- Steadies the supply close to the chips of a control card: 2.2 µF, on rails of up to 24 V with peaks of 33 V.
- Datum: the top face of the circuit board, midway between two plated holes of 0.7 mm, 2.54 mm apart.
- The board is 1.6 mm thick. The part is put in by hand from above, and wave soldered and washed from below.
- It must stand upright by itself until it is soldered, with its body clear of the board so that the wash can drain.
- Nothing pushes on it in use. Air is 15 to 40 °C.
- 4,800 a year.

A 50 V rating leaves half as much again over the 33 V peaks. The capacitor element is dipped in resin, which needs no mould and leaves a rounded bead, 5.5 mm across, with its top 8 mm above the board.

Two straight leads, 0.5 mm thick and 2.54 mm apart, drop into the 0.7 mm holes without forming. They end 2.7 mm below the board's top face, so 1.1 mm shows underneath for the solder.

The resin runs a little way down each lead and forms two feet, 1.2 mm across at the bottom. They can't enter the holes, so they set the height. The leads' small play in the holes keeps the bead from tipping far. The bead's flat underside stays 1.2 mm above the board, and the wash drains through that gap.

Below its widest part the bead tapers to 3.4 mm across, close around the two leads.

A tantalum capacitor takes its voltage one way round only; reversed on a 24 V rail it can short and catch fire. The bead is round and its two leads are alike, so the part drops into its holes either way round. A plus sign, 1.5 mm high, is therefore printed on the side of the bead above the positive lead, in ink that withstands the wash. It sits above the bead's widest part, where it can still be read from above once the part is fitted.

The board's designer is asked for a plus sign of the same height beside each positive hole, outside the bead's 5.5 mm so that it stays in sight. The two signs don't keep a reversed part out of its holes, so they are compared on every capacitor before the board is soldered.

The model, in CadQuery:

```python
"""Tantalum capacitor."""

import cadquery as cq

PITCH = 2.54
THICK = 1.6
LEAD_LENGTH = THICK + 1.1
BEAD_D = 5.5

d, points = 0.5, [(-PITCH / 2, 0), (PITCH / 2, 0)]

# A plus sign, printed and not drawn, marks the bead's side above the positive lead
bead = (
    cq.Workplane("XZ")
    .moveTo(0, 8)
    .lineTo(0, 1.2)
    .lineTo(1.7, 1.2)
    .lineTo(2.6, 4.4)
    .radiusArc((0, 8), -BEAD_D / 2)
    .close()
    .revolve(360, (0, 0), (0, 1))
)

# The bead stands on the coating that runs down its leads
coating = (
    cq.Workplane("XY")
    .pushPoints(points)
    .eachpoint(lambda loc: cq.Solid.makeCone(0.6, 0.8, 3).moved(loc))
)

leads = (
    cq.Workplane("XY", origin=(0, 0, -LEAD_LENGTH))
    .pushPoints(points)
    .circle(d / 2)
    .extrude(LEAD_LENGTH + 2)
)

result = bead.union(coating).union(leads)
```
